- Takes knocks from kerbs, stones and pallets on the nose and tail of a 200 kg robot that drives at up to 10 km/h. It may get scarred, and must be replaceable.
- Seat: a flat 6 mm sheet wall that faces outward and 18° downward, 340 wide between two side plates. The side plates stand 6 proud of it.
- A weld with a 5 mm leg fills the corner at each side plate.
- Datum: the wall's upper fold, at mid-width. The wall has four 5.5 holes at ±45 and ±135, 30 below the fold. They are reached from inside the hull, and the hull must stay watertight.
- Keep the wall free from 55 below the fold downward.
- 20 a year.

What touches first has to stand beyond the side plates, which are 6 proud. A flat bar 12 thick does so by another 6. It is 338 long, 1 short of each side plate, and 50 high, from 1 above the fold to 49 below it.

A solid bar of 6061-T6 needs little work: outline and bevel on the mill, then the back. The ends of the back face are chamfered by 5, because otherwise the bar would ride on the welds and not lie flat.

The screws come from inside, so no head sits where the blows land. The M5 threads are blind and 8.5 deep; an M5 × 12 through the wall uses 6 of that. Water can creep behind the bar to the wall's holes, so the screws are self-sealing ones, with an O-ring in a groove under the head. The upper front edge has an 8 mm bevel. The bar is left bright, as paint would be knocked off it.

CAD program (FreeCAD, mm):

```python
"""Bumper. Its back lies on z = 0, and z points away from the wall; y points up the wall, whose upper fold is at y = 24."""

import math
import FreeCAD as App
import Part
from FreeCAD import Vector

PITCH = {2.5: 0.45, 3: 0.5, 4: 0.7, 5: 0.8, 6: 1, 8: 1.25, 10: 1.5, 12: 1.5, 16: 1.5, 20: 1.5}
TAP_DRILL = {2.5: 2.05, 3: 2.5, 4: 3.3, 5: 4.2, 6: 5, 8: 6.8, 10: 8.5, 12: 10.5, 16: 14.5, 20: 18.5}
FILLET = 5  # the leg of the hull's welds
BUMPER = (338, 50, 12)
BUMPER_SCREWS = [(x, -6) for x in (-135, -45, 45, 135)]


def prism(points, direction):
    """A closed profile, extruded."""
    return Part.Face(Part.makePolygon(points + points[:1])).extrude(direction)


def tapped(size, depth):
    """A blind tapped hole that goes up from z = 0, with its tap drill's point."""
    drill = TAP_DRILL[size]
    end = depth + 2 * PITCH[size]
    tip = end + drill / 2 * math.tan(math.radians(20))
    corners = [(0, 0), (size, 0), (size, depth), (drill, depth), (drill, end), (0, tip), (0, 0)]
    half = Part.makePolygon([Vector(d / 2, 0, z) for d, z in corners])
    return Part.Face(half).revolve(Vector(0, 0, 0), Vector(0, 0, 1), 360)


length, width, height = BUMPER
x, y = length / 2, width / 2

# side profile, with the upper front edge chamfered by 8
side = prism(
    [Vector(-x, -y, 0), Vector(-x, y, 0), Vector(-x, y, height - 8), Vector(-x, y - 8, height), Vector(-x, -y, height)],
    Vector(length, 0, 0),
)
# profile from below, with chamfered ends at the back
ends = prism(
    [
        Vector(-x + FILLET, -y, 0),
        Vector(x - FILLET, -y, 0),
        Vector(x, -y, FILLET),  # clears the welds
        Vector(x, -y, height),
        Vector(-x, -y, height),
        Vector(-x, -y, FILLET),
    ],
    Vector(0, width, 0),
)
piece = side.common(ends).removeSplitter()

for px, py in BUMPER_SCREWS:
    piece = piece.cut(tapped(5, 8.5).translated(Vector(px, py, 0)))

result = piece
Part.show(result)
```
